- Slides in and out of a welding gun's body and presses the moving electrode on the sheet.
- Datum: the lower face of the body's nose, with the gun open; up is positive.
- Two 50 mm guide bushes sit at 7 to 37 and 60 to 90 mm, with a wiper below them.
- A ball nut drives it from above: body 28 mm thick and 35 long, flange 48 mm with four 5.5 mm holes on a 38 mm circle, flange seat at +264. The 16 mm screw reaches down inside to +44.
- Below, a yoke 14 mm thick and 42 mm wide, with a 28 mm bore, has its top face at −31 and a 6 mm pin hole right across its width at −37.5. It carries the electrode, and a rod beside it stops all turning.
- Stroke 170 mm down with new electrode caps, up to 15 mm more as they wear, and 5 mm up. Force 3.5 kN.
- Weld spatter and water. 400 a year.

The screw has to disappear inside, so this is a tube. I take drawn C45 tube, turn both ends, harden it by induction, grind it under size to leave room for hard chrome, and plate it. Spatter then doesn't stick or score it as it passes the wiper.

The bore is 20 mm for the screw and opens to 28 mm over the top 36 mm for the nut, whose flange is held by four M5 screws. At 170 mm of stroke the top end is still 4 mm above the upper bush. With worn caps it sinks up to 11 mm into that bush, which leaves 19 mm of it, so both bushes still guide the ram all the way.

At the bottom it steps to 42 mm and then to a 28.04 mm spigot, pressed into the yoke. The weld force goes through the step's face at about 5 MPa, not through the press fit. A 6 mm cross hole takes a pin that keeps the yoke on when the ram pulls back.

CAD program (FreeCAD, mm):

```python
"""Ram. Z points up, and the brief's datum lies at z = -214."""

import math
import FreeCAD as App
import Part
from FreeCAD import Vector

PRESS, SLIP, LEAD_IN = 0.02, 0.04, 0.5  # on the shaft, off the shaft, chamfer at each seat
PITCH = {3: 0.5, 4: 0.7, 5: 0.8, 6: 1, 8: 1.25, 10: 1.5, 12: 1.75, 16: 2}


def spaced(count, first=0):
    return [first + 360 * k / count for k in range(count)]


def ring(radius, angles, z):
    return [Vector(radius * math.cos(math.radians(a)), radius * math.sin(math.radians(a)), z) for a in angles]


RAM_D = 50
RAM_Z = (-245, 50)
BALL_NUT = (28, 35, 48, 10)
NUT_SCREWS = (5, 16, BALL_NUT[3], ring(19, spaced(4, 45), RAM_Z[1] + BALL_NUT[3]))
YOKE_T = 14
RAM_NECK = (42, -224)
RAM_SPIGOT_D = 28
CROSS_PIN, CROSS_PIN_SIZE = Vector(0, 0, RAM_Z[0] - YOKE_T / 2 + 0.5), (6, 40)


def spun(profile):
    """The body of a (radius, z) outline about Z."""
    points = [Vector(r, 0, z) for r, z in profile]
    face = Part.Face(Part.makePolygon(points + points[:1]))
    return face.revolve(Vector(0, 0, 0), Vector(0, 0, 1), 360)


def steps(start, *lands, inside=False, lead=LEAD_IN):
    """One side of a turned section from z = start, through (diameter, up to z) lands, with a chamfer on each edge that stands out."""
    way, points = -1 if inside else 1, []
    for k, (d, end) in enumerate(lands):
        r = d / 2
        drops = [min(lead, way * (r - lands[j][0] / 2)) if 0 <= j < len(lands) else lead for j in (k - 1, k + 1)]
        first, last = (drop if drop > 0.2 else 0 for drop in drops)
        if first:
            points.append((r - way * first, start))
        points += [(r, start + first), (r, end - last)]
        if last:
            points.append((r - way * last, end))
        start = end
    return points


def bore(start, *lands):
    return steps(start, *lands, inside=True)


def tapped(d, length, grip, seats):
    depth = math.ceil(length - grip + 2 * PITCH[d])
    core = round(d - PITCH[d] + 0.01, 1)
    drilled = depth + 3 * PITCH[d]
    down = Vector(0, 0, -1)
    holes = []
    for seat in seats:
        mouth = seat + down * grip
        holes.append(Part.makeCylinder(d / 2, depth, mouth, down))
        holes.append(Part.makeCylinder(core / 2, drilled, mouth, down))
    return holes


def cross_hole(width):
    return Part.makeCylinder(CROSS_PIN_SIZE[0] / 2, width, CROSS_PIN - Vector(0, width / 2, 0), Vector(0, 1, 0))


RAM_SPIGOT = (RAM_SPIGOT_D + 2 * PRESS, RAM_Z[0] - YOKE_T + 0.5, RAM_Z[0])
outside = steps(RAM_SPIGOT[1], RAM_SPIGOT[::2], RAM_NECK, (RAM_D - 2 * SLIP, RAM_Z[1]))
inside = bore(RAM_SPIGOT[1], (20, RAM_Z[1] - BALL_NUT[1] - 1), (BALL_NUT[0], RAM_Z[1]))
RAM_TUBE = spun(outside + inside[::-1])
RAM_HOLES = [*tapped(*NUT_SCREWS), cross_hole(RAM_SPIGOT_D + 1)]

part = RAM_TUBE
for hole in RAM_HOLES:
    part = part.cut(hole)

result = part.removeSplitter()
Part.show(result)
```
